This part frames and guides a push button in the 1 mm steel cover of a wall-mounted motor starter. Heights are from the cover's outer face, positions from the button's axis.

- Cut-out: 26.5 × 35.7, with 9 wide notches in the middle of each side, reaching 29.2 across and 38.4 high.
- An identical surround sits 43.5 below or above.
- Button cap: 21.8 × 30, top at +3.5 or +11. It travels 5.5, and its rim must go no deeper than -15.5.
- Push rod: 4.4 diameter; its 10 mm flange must stop outward at -19.
- A rubber boot of 7.1 bore grips a round seat 1.5 high on the -15.5 level.
- A foam ring, 2 thick, must be squeezed to 1.3 on the cover.
- A 2 thick clip, opening 26.4 × 35.6, slides in behind the cover and needs faces to bear on at -3.25.
- Hand force 25 N; IP65; up to 40 °C; flame retardant.
- 40,000 a year.

The brief wants a guide, two stops, a seal seat and a snap fixing in one piece, so I mould it in flame-retardant polycarbonate.

A 26.2 × 35.4 cup passes through the cut-out, with walls of about 1.9 and 2.4 mm. Its 22.4 × 30.6 mouth narrows inward by 0.5° of draft, and still clears the cap's rim by 0.13 mm a side at the end of the travel. The floor stops the flush cap. An 8.4 mm collar runs on to -19 to stop the rod's flange, and its 4.8 mm bore clears the rod. A 7.6 mm ring stretches the boot.

The 35 × 43.4 flange just fits the 43.5 pitch. A 1.3 mm recess under it sets the foam's squeeze at 35%.

Four barbs, 8 wide and 1.2 deep, pass the notches and offer the clip faces; open on one side, it bears on three of them. A 9 × 1.3 window through the flange above each barb lets a mould blade form that face without side slides. The foam ring must therefore cover the windows and also grip the cup all round, or water would run down the cup's wall and in through the notches. Its opening is 25.1 × 34.3, which is 0.55 mm a side smaller than the cup.

The part in OpenSCAD (millimetres):

```openscad
/* Bezel. */

$fn = 96;

DRAFT = 0.5;
SHEET = 1;
BEZEL = [35, 43.4];
BEZEL_H = 3.5;
BEZEL_MOUTH = [22.4, 30.6];
SLOT_L = 9;
SLOT_W = 1.3;
CUP = [26.2, 35.4];
SEAL = [32.6, 41];
SEAL_GAP = 1.3;
BARB = 1.2;
BARB_W = 8;
CLIP_T = 2;
CATCH_Z = -SHEET - CLIP_T - 0.25;  // with room for two coats of powder
CUP_FLOOR = -15.5;
CUP_END = -19;
ROD_D = 4.4;
BOOT_SEAT = 7.6;
SIDES = [1, -1];
eps = 0.01;

// A drafted round that narrows from z0 to z1.
module round_boss(d, z0, z1, draft = DRAFT) {
    h = abs(z1 - z0);
    r = d / 2;
    end = r - h * tan(draft);
    translate([0, 0, min(z0, z1)])
        cylinder(h = h, r1 = z1 > z0 ? r : end, r2 = z1 > z0 ? end : r);
}

// Hulls a round child of radius r, set in each corner of a rectangle.
module corners(size, r) {
    hull()
        for (x = SIDES, y = SIDES)
            translate([x * (size[0] / 2 - r), y * (size[1] / 2 - r), 0])
                children();
}

// A drafted rectangle that narrows from z0 to z1; r rounds its corners at z0.
module boss(size, z0, z1, r, draft = DRAFT) {
    corners(size, r) round_boss(2 * r, z0, z1, draft);
}

// The bezel's plate, with its front edge rounded by end_r.
module plate(r = 2.5, draft = 2, end_r = 0.6) {
    steps = 24;
    zc = BEZEL_H - end_r;
    xc = r - zc * tan(draft) - end_r / cos(draft);
    corners(BEZEL, r)
        rotate_extrude()
            polygon(concat(
                [[0, 0], [r, 0]],
                [for (i = [0 : steps])
                    let (a = draft + (90 - draft) * i / steps)
                    [xc + end_r * cos(a), zc + end_r * sin(a)]],
                [[0, BEZEL_H]]
            ));
}

// The windows through which the mould forms the four barbs.
module bezel_slots() {
    h = BEZEL_H - SEAL_GAP + 2 * eps;
    for (s = SIDES) {
        translate([s * (CUP[0] + SLOT_W) / 2, 0, SEAL_GAP - eps + h / 2])
            cube([SLOT_W, SLOT_L, h], center = true);
        translate([0, s * (CUP[1] + SLOT_W) / 2, SEAL_GAP - eps + h / 2])
            cube([SLOT_L, SLOT_W, h], center = true);
    }
}

module barbs() {
    for (turn = [0 : 3]) {
        wall = CUP[turn % 2] / 2;
        rotate([0, 0, 90 * turn])
            rotate([90, 0, 0])
                linear_extrude(BARB_W, center = true)
                    polygon([
                        [wall - 0.5, CATCH_Z - 5],
                        [wall + BARB, CATCH_Z - 1.5],
                        [wall + BARB, CATCH_Z],
                        [wall - 0.5, CATCH_Z]
                    ]);
    }
}

difference() {
    union() {
        difference() {
            union() {
                difference() {
                    plate();
                    boss(SEAL, -eps, SEAL_GAP, r = 1.5, draft = 0);
                }
                boss(CUP, SEAL_GAP + eps, CUP_FLOOR - 2, r = 0.5);
                round_boss(ROD_D + 4, CUP_FLOOR, CUP_END);
            }
            boss(BEZEL_MOUTH, BEZEL_H + eps, CUP_FLOOR, r = 0.6);
        }
        round_boss(BOOT_SEAT, CUP_FLOOR - eps, CUP_FLOOR + 1.5, draft = 0);
    }
    round_boss(ROD_D + 0.4, CUP_END - eps, CUP_FLOOR + 1.5 + eps);
    bezel_slots();
}
barbs();
```
